About 3 kg of control gear has to be wired aside on a bench and then set down on a training station as one unit.
- It lies flat inside a frame of wiring ducts, 500 mm wide and 420 deep inside. Datum: the frame's inner front left corner.
- The top below has slots from left to right every 30 mm, the first 15 mm from the front, for M4 nuts.
- A pole's foot, 88 mm across, stands at (262, 375) and must come out without disturbing the gear.
- Gear to hold, placed as you like: three terminal strips (two M3, 312 apart), three motor drivers (two M3, 114 apart), a power supply and a cord clamp (two M3 each), two mounting rails (two M4 each), eight M4 posts for covers.
- It has to be earthed, with a screw of its own.

We build 20 a year, for dry rooms.

Students' hands and a mains supply are close together here, so I want one conducting sheet under everything. 5052 aluminium, left bare, earths whatever is screwed to it through a single M4 tag.

It is laser-cut to 496 x 416 mm, 2 mm clear of the ducts all round. A notch 102 mm wide and 100 deep opens to the rear edge round the pole's foot, so pole and panel can each be lifted out alone.

At 4 mm thick, an M4 thread has more than five turns and an M3 eight. The gear therefore screws straight in, with no nuts underneath, and the sheet can lie flat on the top. There are sixteen M3 and thirteen M4 threads, drilled and tapped in a jig. Six 4.5 mm holes fall on the slots' lines, and so do the M4 threads, whose screws reach through the sheet. The sheet weighs about 2.1 kg, so with its gear one person can set it down.

The part in FreeCAD (millimetres):

```python
"""Panel.

The sheet is drawn about the middle of its underside, which lies at (250, 210) from the frame's inner front left corner.
Places such as PANEL_BOLTS and NOTCH count from a point 31 to the right of that corner and 30 in front of it.
"""

import FreeCAD as App
import Part
from FreeCAD import Vector

CLEAR = {2: 2.4, 3: 3.4, 4: 4.5, 5: 5.5, 6: 6.6, 8: 9}
PANEL_X = 219
CORD_X = 321
CORD_CLAMP_Y = 441
CORD_BOLT_X = 8.5
PANEL_L, PANEL_D, PANEL_T, PANEL_Y, NOTCH = 496, 416, 4, 240, (182, 284, 348)
PANEL_BOLTS = [(20, 45), (320, 45), (20, 285), (322, 225), (300, 435), (456, 435)]
STRIP_X = 146
STRIP_YS = (70, 121, 197)
STRIP_BOLT_X = 156
TERMINAL_POSTS = [(x, y) for x in (-16, 284) for y in (45, 255)]
SUPPLY_POSTS = [(x, y) for x in (334, 452) for y in (255, 375)]
SUPPLY_X = 393
SUPPLY_Y = 304
SUPPLY_BOLTS = [(58, 40), (-59.5, -44)]
DIN_X = 399
DIN_RAILS = [(126, 176, (-81, 69)), (422, 48, (-17, 13))]
DRIVER_XS = (6, 76, 146)
DRIVER_Y = 384
DRIVER_BOLT_Y = 57


def drilled(d, depth, places):
    return [Part.makeCylinder(d / 2, depth, Vector(x - PANEL_X, y - PANEL_Y, PANEL_T - depth)) for x, y in places]


STRIP_BOLTS = [(STRIP_X + s * STRIP_BOLT_X, y) for y in STRIP_YS for s in (-1, 1)]
DRIVER_BOLTS = [(x, DRIVER_Y + s * DRIVER_BOLT_Y) for x in DRIVER_XS for s in (-1, 1)]
DIN_BOLTS = [(DIN_X, y + d) for y, _, bolts in DIN_RAILS for d in bolts]
SUPPLY_FIXINGS = [(SUPPLY_X - y, SUPPLY_Y + x) for x, y in SUPPLY_BOLTS]
EARTH_BOLT = (300, 375)
CORD_BOLTS = [(CORD_X + s * CORD_BOLT_X, CORD_CLAMP_Y) for s in (-1, 1)]
PANEL_THREADS = {3: STRIP_BOLTS + DRIVER_BOLTS + SUPPLY_FIXINGS + CORD_BOLTS, 4: DIN_BOLTS + TERMINAL_POSTS + SUPPLY_POSTS + [EARTH_BOLT]}


def make_panel():
    panel = Part.makeBox(PANEL_L, PANEL_D, PANEL_T, Vector(-PANEL_L / 2, -PANEL_D / 2, 0))
    notch = Part.makeBox(NOTCH[1] - NOTCH[0], PANEL_D, PANEL_T, Vector(NOTCH[0] - PANEL_X, NOTCH[2] - PANEL_Y, 0))
    panel = panel.cut(notch)  # for the pole's foot
    panel = panel.makeFillet(3, [e for e in panel.Edges if e.BoundBox.ZLength > PANEL_T / 2])
    holes = drilled(CLEAR[4], PANEL_T, PANEL_BOLTS)
    for m, places in PANEL_THREADS.items():
        holes += drilled(m, PANEL_T, places)
    return panel.cut(holes)


result = make_panel()
Part.show(result)
```
